The battery of a small test rover leaves through the floor, several times a day, in a hall full of abrasive dust. We need the hatch that carries the pack and closes that opening.

Measure from the underside of the battery box, at the opening's centre. The opening is 62 × 75 in a 3 mm floor. Below the box lies the frame's 2 mm sheet, with a cut-out at the opening: 112 along the longer direction, 39 forward of the centre, and open to the rear, where the sheet ends 26 behind the centre. Metal M4 inserts, 8 long, sit 49 to each side along the longer direction. The pack is 57 × 70 × 39 and weighs 0.31 kg; its lower face must lie 2.8 below the datum, where pads above hold it down. The seal is 4 mm closed-cell foam, to be squeezed to 2.8.

The datum is 112 above the ground and the rover passes over 90 mm stones, so hang down no more than 20. Quantity: 20 a year.

The hatch is also the battery's tray, so pack and hatch come out in one move. It is printed in ASA on its flat outer face; a mould would not pay at 20 a year.

The plate is 76 × 110 × 4. A rim 16 high stands on it, 61.4 × 74.4 outside, which leaves 0.3 a side in the opening. Its chamfered top finds the opening by feel. Inside, the rim gives the pack 0.4 a side and keeps it from sliding.

Two M4 screws close the hatch. Round each, a stop 2.8 high meets the box, so the foam is always squeezed by the same amount however hard the screws are turned. The foam lies on the plate between rim and stops.

With button heads, the hatch hangs 2.8 + 4 + 2.2 = 9 mm below the box, well inside the 20 allowed.

CAD program (build123d, mm):

```python
"""Battery hatch. From the face that the pack lies on; its rim holds the pack and leads the hatch into the floor."""

from build123d import *

SIDES = (1, -1)  # left, right
CLEAR = {3: 3.4, 4: 4.5, 5: 5.5, 6: 6.2}
PUSH_FIT = 0.3  # in a printed hole
GASKET_GAP = 2.8
STOP_D = 9
PACK = (57, 70, 39)
STRAP_Y = 49
HATCH = (76, 110, 4)
HATCH_HOLE = (62, 75)
HATCH_RIM = 16
HATCH_PLAY = 0.4


def both(*points):
    """Each point on the left, then on the right."""
    return [(x, side * y) for x, y in points for side in SIDES]


def level(z):
    return Plane.XY.offset(z)


def rounds(plane, points, diameter, depth, mode=Mode.ADD):
    """Round bosses that stand on a plane."""
    with BuildSketch(plane) as circles:
        with Locations(*points):
            Circle(diameter / 2)
    extrude(circles.sketch, depth, mode=mode)


def holes(plane, points, diameter, depth):
    """Flat-bottomed holes that go down from a plane."""
    rounds(plane, points, diameter, -depth, Mode.SUBTRACT)


screws = both((0, STRAP_Y))
with BuildPart() as hatch:
    with BuildSketch():
        RectangleRounded(*HATCH[:2], 5)
    extrude(amount=-HATCH[2])
    with BuildSketch():
        RectangleRounded(*[size - 2 * PUSH_FIT for size in HATCH_HOLE], 2)
    extrude(amount=HATCH_RIM)
    chamfer(hatch.edges().group_by(Axis.Z)[-1], 0.8)
    with BuildSketch():
        Rectangle(*[size + 2 * HATCH_PLAY for size in PACK[:2]])
    extrude(amount=HATCH_RIM, mode=Mode.SUBTRACT)
    rounds(Plane.XY, screws, STOP_D, GASKET_GAP)  # these stop the hatch at the gasket's squeeze
    holes(level(GASKET_GAP), screws, CLEAR[4], GASKET_GAP + HATCH[2])

result = hatch.part
```
